- Keeps the outer rings of two wheel bearings apart in a rover's drive unit.
- Bearings: 25 × 52 × 15 angular contact, a matched pair, back to back. Their preload is ground in for the case that both pairs of rings are equally far apart.
- Distance between the bearings: 24 mm.
- Housing bore: 52 mm, which also takes the outer rings.
- Inside it turns a second spacer, 32 mm across, between the inner rings.
- The outer rings are clamped endwise with about 16 kN.
- Greased and sealed. Yearly need: four.

The preload is right only if this spacer and the inner one have the same length. The absolute 24 mm matters much less. So I turn both from the same steel, 42CrMo4, and grind their faces together in one setting.

The outside is 51.9 mm. It slides into the 52 mm bore and lies close enough to stay centred. The bore is 45 mm: the end faces meet only the outer rings, and 6.5 mm stays free round the turning spacer.

With 0.5 mm chamfers, each face is flat from 46 to 50.9 mm. The bearings' corners are rounded by at least 1 mm, so a ring meets it only from 46 to about 50 mm, or on 302 mm². The clamping force gives 16,000 / 302 = 53 MPa, so the steel hardly shortens. The chamfers also lead the spacer into the bore and keep burrs off the rings.

The model, in CadQuery:

```python
"""Outer spacer."""

import cadquery as cq

AXLE_BEARING = (25, 52, 15)
SPACER_L = 24

OUTER_SPACER = (45, AXLE_BEARING[1] - 0.1, SPACER_L)


def sleeve(bore, outside, length, edge=0.5):
    return (
        cq.Workplane("XY")
        .circle(outside / 2)
        .circle(bore / 2)
        .extrude(length)
        .faces("<Z or >Z")
        .edges()
        .chamfer(edge)
    )


result = sleeve(*OUTER_SPACER)
```
